The dial of our pipette clicks 60 times a turn and can be locked at any click. This wheel, fixed on the dial's spindle (7 mm, with a flat 3.05 mm from the axis), does both jobs and takes the drive from the clutch. The spindle is pushed in from above.

Heights in mm from the thin steel plate on which the wheel rests:
- A steel leaf presses its round nose in to a radius of 7.68, from 4.45 to 6.65.
- A pawl with three pointed teeth, 6° apart, reaches in to a radius of 7.2. Its points come down from 7.15 to 5.15 to lock, sometimes from between two clicks.
- The clutch's two opposite legs, 50° wide at radius 4.85 to 5.9, hang down to 5.05, and to 4.2 when it slips.
- The clutch's spring, 9.4 across, stands at 6.35 and presses down with up to 11 N.

Frame posts stand 8.5 to each side of the axis. The clutch slips at an estimated 100 N·mm. Steam at 121 °C. 20,000 a year.

One ring of 60 teeth serves both leaf and pawl, so the lock always agrees with the clicks. The teeth reach a radius of 7.8 mm and are 2.5 mm high, which covers the leaf's nose and lets the pawl in 1.7 mm deep.

Their upper ends are pointed. If the dial stands between two clicks, the pawl's points slide off them and turn the wheel to the nearest gap, where blunt teeth could land end to end. Locked, the three pawl teeth share 100 / 7.5 = 13 N.

A narrow hub lifts the toothed disc to the height of the leaf. The hole follows the spindle's flat and is 0.03 mm tight, with a lead-in at the top. Two slots pass right through the disc for the clutch's legs, so these can sink when the clutch slips. A recess 0.5 mm deep centres the spring.

The leaf rubs over every tooth, so I chose PEEK, which wears well when dry and stands steam. It is moulded, parted under the teeth.

The model, in build123d:

```python
"""Lock wheel."""

from math import copysign, cos, radians, sin
from build123d import *

PRESS = 0.03
UP = (Align.CENTER, Align.CENTER, Align.MIN)
CLICKS = 60
CLICK = 360 / CLICKS
SPINDLE_D = 7
FLAT = 3.05
LOCK_L = 6.85
LOCK_FACE = 2.5
LOCK_R = 7.8
LOCK_ROOT = 7
CLUTCH_R = 5.9
DRIVE_R = 4.85
DRIVE_ANGLE = 25
POINT_W, POINT_L = 0.45, 0.7  # half width and length of the point on teeth that slide into mesh


def outline(plane, *points):
    """A closed sketch through (u, v) or (u, v, corner radius)."""
    with BuildSketch(plane) as sketch:
        Polygon(*[p[:2] for p in points], align=None)
        for u, v, radius in (p for p in points if len(p) == 3):
            fillet(sketch.vertices().sort_by_distance((u, v, 0))[0], radius)
    return sketch.sketch


def profile(*points):
    """The half section (r, z) of a round piece."""
    return outline(Plane.XZ, *points)


def wedge(z, half_angle, toward=-90):
    """A sector about the axis, reaching past the wheel."""
    corners = [(30 * cos(radians(toward + a)), 30 * sin(radians(toward + a))) for a in (-half_angle, 0, half_angle)]
    return outline(Plane.XY.offset(z), (0, 0), *corners)


def wedges(z, half_angle, toward):
    """Two opposite sectors, kept apart at the axis."""
    with BuildSketch(Plane.XY.offset(z)) as sketch:
        for angle in spaced(2, toward):
            add(wedge(0, half_angle, angle))
        Circle(2, mode=Mode.SUBTRACT)
    return sketch.sketch


def pointed_teeth(flank, point, end, angles, draft=0):
    """Teeth of (radius, half thickness) between two heights, pointed at the first, so that they find the gaps of their mates."""
    w, shoulder = POINT_W, point + copysign(POINT_L, end - point)
    with BuildPart() as tooth:
        extrude(outline(Plane.XY.offset(end), *[(r, -t) for r, t in flank], *flank[::-1]), point - end, taper=draft)
        extrude(outline(Plane.YZ.offset(flank[0][0]), (0, point), (w, shoulder), (w, end), (-w, end), (-w, shoulder)), 2,
                both=True, mode=Mode.INTERSECT)
    return [tooth.part.rotate(Axis.Z, angle) for angle in angles]


def spaced(count, first=0):
    return [first + k * 360 / count for k in range(count)]


def keyed_hole(length):
    """A hole that is tight on the spindle and its flat, with a lead-in at the top."""
    r = (SPINDLE_D - PRESS) / 2
    with BuildPart() as hole:
        Cylinder(r, length, align=UP)
        split(bisect_by=Plane.YZ.offset(FLAT), keep=Keep.BOTTOM)
        with Locations((0, 0, length - 0.7)):
            Cone(FLAT - 0.05, r + 0.2, 0.7, align=UP)
    return hole.part


# One tooth a click, for the leaf and the pawl
with BuildPart() as wheel:
    Cone(4.6, 4.7, LOCK_L - LOCK_FACE, align=UP)
    tooth = [(LOCK_ROOT - 0.1, 0.28), (LOCK_R - 0.1, 0.12), (LOCK_R, 0.04)]
    with Locations((0, 0, LOCK_L - LOCK_FACE)):
        Cylinder(LOCK_ROOT, LOCK_FACE, align=UP)
    add(pointed_teeth(tooth, LOCK_L, LOCK_L - LOCK_FACE, spaced(CLICKS, CLICK / 2)))
    with Locations((0, 0, LOCK_L)):
        Cylinder(DRIVE_R, 1, mode=Mode.SUBTRACT)
    with BuildPart(mode=Mode.SUBTRACT):  # slots for the clutch ring's legs
        revolve(profile((DRIVE_R - 0.05, 0), (CLUTCH_R + 0.1, 0), (CLUTCH_R + 0.1, LOCK_L), (DRIVE_R - 0.05, LOCK_L)))
        extrude(wedges(0, DRIVE_ANGLE + 0.3, 90), LOCK_L, mode=Mode.INTERSECT)
    add(keyed_hole(LOCK_L - 0.5), mode=Mode.SUBTRACT)

result = wheel.part
```
